- Edge flange inside a sheet-metal filter bay. Each bay has one at front and back, both at its foot and at its top; with three bays that makes 12 per collector, 960 a year.
- Datum: the bay's middle, x = 0, and the inner face of its front or back wall, y = 0.
- Side walls' inner faces are at x = ±397. The folded corners at the back have an inside radius of 3.
- The next module is bolted on through a 50 mm wide band of sponge, with steel spacers 21 across and 4 high. Its M8 bolts come at x = 0 and ±265, y = 25, and reach at least 11 mm past the spacer. They must be tightened from the other side alone.
- Load: suction of 5 kPa on the wall. A rim carries up to 432 mm of the wall's height.
- Oil mist.

The rim has to take bolts without nuts, back the sponge and keep the wall's edge straight. A strip of 8 mm S235 does all three. It is laser cut, tapped and welded in, then painted with the bay, with the threads masked.

At 8 mm thick it gives an M8 bolt one diameter of thread, so each joint is tightened from one side only. The bolts pass right through.

It is 50 mm wide, like the sponge. Lying flat against the wall, it works on edge against the suction: 0.005 x 432 = 2.16 N/mm over 794 mm gives 170,000 N mm, and with 3,320 mm³ at the middle hole that is 51 N/mm².

The strip runs from side wall to side wall. Two corners are rounded to 3 mm, to enter the folds at the back. The holes are symmetrical, so the same piece, turned round, serves at the front.

CAD program (OpenSCAD, mm):

```openscad
// Bay rim. Runs from wall to wall, into the shell's corners.
// Here y = 0 is the line of the holes; the inner face of the front or back wall lies at y = -25.

$fn = 96;

SHEET = 3;
THICK = 8;
M8 = 8;
BAY_W = 800;
IN_X = BAY_W / 2 - SHEET;
RIM_W = 50;
RIM_PITCH = 265;

function row_of(count, pitch, v) =
    [for (k = [0 : count - 1]) [(k - (count - 1) / 2) * pitch, v]];

module holes(places, d) {
    for (p = places)
        translate(p) circle(d = d);
}

// Rounded at the two corners on the -y side
module outline() {
    hull() {
        translate([-IN_X, SHEET - RIM_W / 2])
            square([2 * IN_X, RIM_W - SHEET]);
        for (side = [-1, 1])
            translate([side * (IN_X - SHEET), SHEET - RIM_W / 2])
                circle(r = SHEET);
    }
}

module rim() {
    linear_extrude(height = THICK)
        difference() {
            outline();
            holes(row_of(3, RIM_PITCH, 0), M8);
        }
}

rim();
```
